In a clutch disc, six coil springs soften the drive to the hub. This plate holds them on the engine side and pushes their ends; a second plate opposite does the same. Heights run from its inner face toward the hub flange.

- Springs: 22.5 mm across, 26 long, lying tangentially on radius 41 every 60°, axes at 5.7 mm. Each pushes with up to 1.4 kN, shared by both plates, and weighs 30 g.
- Six pins with 6 mm tails on radius 56, midway between springs, riveted on the outer side.
- A phenolic friction bush: 41 mm collar with six keyways, 5 wide and 1.5 deep, in line with the pins. The plate centres it and stops it turning, yet it must slide axially.
- A flat 1.2 mm sheet and a spring washer, 41.5 to 56 mm across, rest on the inner face.
- Room behind that face: 9 mm inside radius 55, 3.5 mm at radius 65; outer limit radius 67.
- 8,500 rpm; -30 to 150 °C; 3,000 a year.

I make the plate from 2.5 mm C45 sheet: laser cut, pressed, then hardened because the spring ends rub on it. Its radius is 65 mm, which leaves a full rim outside the pins and stays within the room.

Each window is 26 mm long, so its ends touch the spring without slack. At 8,500 rpm a 30 g spring pulls outward with almost 1 kN. The sheet is therefore pressed outward at 45 degrees along the windows, and the lips follow the coil with 0.5 mm of play. The outer lip is 16 mm long and rises 3.5 mm beyond the plate, 6 mm from the inner face, where 9 is free.

The bore is 41.25 mm, with six keys 4.75 mm wide. Between room temperature and 150 °C the phenolic collar outgrows the steel by about 0.1 mm, so 0.25 mm of play keeps it sliding. The pin holes are 6.1 mm.

The model, in FreeCAD:

```python
"""Drive plate. Its inner face lies at z = 0 and z runs away from the hub flange, against the brief's heights: the springs' axes are at z = -5.7."""

import FreeCAD as App
import Part
from FreeCAD import Vector
from math import cos, radians, sin, tan

EDGE = 0.5
FLANGE_T = 6
WASHER_T = 2
BUSH_D = 41
BUSH_PLAY = 0.25
KEY_W = 5
KEY_H = 1.5
CONE_H = 1.4
SPRINGS, SPRING_R, SPRING_D, SPRING_L = 6, 41, 22.5, 26
DAMPER_R = 65
SIDE_T = 2.5
PLATE_WINDOW = 26.5
WINDOW_R = 2.5
WINDOW_CORNER = 0.8
LIP_L, LIP_H, LIP_SLOPE, LIP_BEND, LIP_PLAY = 16, 3.5, 45, 3, 0.5  # lips along both plates' windows, which cradle the springs
LIP_IN, LIP_OUT = 10.3, 7.5  # their edges, from a spring's axis
PIN_R = 56
PIN_HOLE = 6.1
PIN_ANGLE = 180 / SPRINGS
DAMPER_GAP = CONE_H + 2 * WASHER_T + FLANGE_T


def prism(points, direction):
    return Part.Face(Part.makePolygon(points + points[:1])).extrude(direction)


def around(body, radius=SPRING_R, start=0):
    """Copies of a body at the springs' places, or at another radius and start angle, each with its x pointing outward."""
    placed = body.translated(Vector(radius, 0, 0))
    return [placed.rotated(Vector(0, 0, 0), Vector(0, 0, 1), start + i * 360 / SPRINGS) for i in range(SPRINGS)]


def window_bulges(level):
    """The six bulges whose flanks become the lips, under a plate's inner face (level 0) or its outer one (level SIDE_T)."""
    slope, edge = radians(LIP_SLOPE), PLATE_WINDOW / 2 + 1
    shift, run = level * tan(slope / 2), LIP_H / tan(slope)
    root, end = (SPRING_D / 2 + LIP_PLAY - DAMPER_GAP / 2 * cos(slope)) / sin(slope) + shift, LIP_L / 2 + run + shift
    across = [(edge, -1), (edge, level), (root, level), (root - run, level + LIP_H)]
    along = [(end, -1), (end, level), (end - run, level + LIP_H)]
    across, along = (half + [(-x, z) for x, z in half[::-1]] for half in (across, along))
    ends = prism([Vector(-PLATE_WINDOW, y, z) for y, z in along], Vector(2 * PLATE_WINDOW, 0, 0))
    bulge = prism([Vector(x, -SPRING_L, z) for x, z in across], Vector(0, 2 * SPRING_L, 0))
    bends = [e for e in bulge.Edges if abs(abs(e.CenterOfMass.x) - root) < 0.01]
    bulge = bulge.makeFillet(LIP_BEND + SIDE_T - level, bends).common(ends)
    return around(bulge)


def plate_windows():
    half = [(-LIP_IN, SPRING_L / 2), (PLATE_WINDOW / 2, SPRING_L / 2), (PLATE_WINDOW / 2, LIP_L / 2), (LIP_OUT, LIP_L / 2)]
    small, large = (half[0], half[2]), (half[1],)

    def at(shape, corners):
        return [
            e
            for e in shape.Edges
            if any(abs(e.CenterOfMass.x - x) < 0.01 and abs(abs(e.CenterOfMass.y) - y) < 0.01 for x, y in corners)
        ]

    outline = half[::-1] + [(x, -y) for x, y in half]
    window = prism([Vector(x, y, 0) for x, y in outline], Vector(0, 0, SIDE_T + LIP_H))
    window = window.makeFillet(WINDOW_CORNER, at(window, small))
    window = window.makeFillet(WINDOW_R, at(window, large))
    return around(window)


def keyed_circle(play=0):
    """The friction bush's collar or, with play, the drive plate's bore, whose keys enter it."""
    width = KEY_W - play
    key = Part.makeBox(2 * KEY_H, width, SIDE_T, Vector(-KEY_H, -width / 2, 0))
    key = key.makeFillet(EDGE, [e for e in key.Edges if e.BoundBox.ZLength > SIDE_T / 2])
    radius = (BUSH_D + play) / 2
    return Part.makeCylinder(radius, SIDE_T).cut(around(key, radius, PIN_ANGLE))


bore = keyed_circle(BUSH_PLAY)

outer, inner, windows = window_bulges(SIDE_T), window_bulges(0), plate_windows()
below = Part.makeCylinder(DAMPER_R, 2, Vector(0, 0, -2))
pin_holes = around(Part.makeCylinder(PIN_HOLE / 2, SIDE_T), PIN_R, PIN_ANGLE)
plate = Part.makeCylinder(DAMPER_R, SIDE_T).cut(pin_holes).cut(bore)
plate = plate.fuse(outer).removeSplitter()
plate = plate.cut(below).cut(inner).cut(windows).removeSplitter()

result = plate
Part.show(result)
```
